Eight outlets share one line conductor and one neutral conductor; please make a single part serve as both. It carries 16 A, possibly all of it to the farthest outlet.

Measure from the end where the supply core joins. Spring contacts of phosphor bronze are resistance-welded on its top face, each over 9 mm of length, at a 44 mm pitch. On the line side their centres run from 14.7 to 322.7 mm, on the neutral side from 45.3 to 353.3 mm. The bar lies in a plastic channel 7.4 mm wide, which ribs at both ends of each weld narrow to 5.6 mm, and plug pins stop 0.8 mm above its top face, so that face must stay flat there.

The core is 1.5 mm² stranded copper, soldered by hand from the front on an open bench, with the plastics already in place. A heat-shrink sleeve then covers the joint over 10 mm. Room in front of the bar at that end: 30 mm. Two per strip, 40,000 a year, to a tight cost.

Brass C260 welds readily to the bronze contacts, where copper would draw the heat away, and it costs less. The section is 5 × 1.5 mm: 16 A gives 2.1 A/mm². Over 358 mm the resistance is about 3 mΩ, so the worst loss is 16² × 0.003 = 0.8 W.

The length follows from the neutral side, whose last weld ends at 357.8 mm. The same piece then covers the line side.

At the supply end the strip turns up into a lug 14 mm high. That turns the joint toward the front, where the soldering iron comes from, and gives the sleeve 10 mm to grip. A 2 mm hole near its top lets the bared core hook through before soldering, so the joint does not rely on solder alone. Beside the hole 4.5 mm² remains, but only for 2 mm.

A die pierces, bends and crops it from strip, with no waste along the edges. Tin goes on after welding.

The model, in OpenSCAD:

```openscad
// Live bar. The brief's lengths run towards -x from x = 0, the middle of the lug's thickness.

$fn = 96;

BAR_WIDTH = 5;
BAR_BEND_R = 1.5;
LIVE_T = 1.5;
LUG_HEIGHT = 14;
LUG_HOLE = 2;
LUG_HOLE_Z = 11;
LIVE_LENGTH = 358;

function arc(centre, r, from, to, steps = $fn / 4) = [
    for (i = [0 : steps])
        let (a = from + (to - from) * i / steps)
            centre + r * [cos(a), sin(a)]
];

// L profile in the xz plane
module bar_profile() {
    bend_centre = [-LIVE_T / 2 - BAR_BEND_R, LIVE_T + BAR_BEND_R];

    // Outside and inside of the bend
    outside = arc(bend_centre, BAR_BEND_R + LIVE_T, -90, 0);
    inside = arc(bend_centre, BAR_BEND_R, 0, -90);

    polygon(concat(
        [[-LIVE_LENGTH, 0]],
        outside,
        [[LIVE_T / 2, LUG_HEIGHT], [-LIVE_T / 2, LUG_HEIGHT]],
        inside,
        [[-LIVE_LENGTH, LIVE_T]]
    ));
}

module bar() {
    rotate([90, 0, 0])
        linear_extrude(height = BAR_WIDTH, center = true)
            bar_profile();
}

// Hole through the lug
module lug_hole() {
    translate([0, 0, LUG_HOLE_Z])
        rotate([0, 90, 0])
            cylinder(d = LUG_HOLE, h = 2 * LIVE_T, center = true);
}

difference() {
    bar();
    lug_hole();
}
```
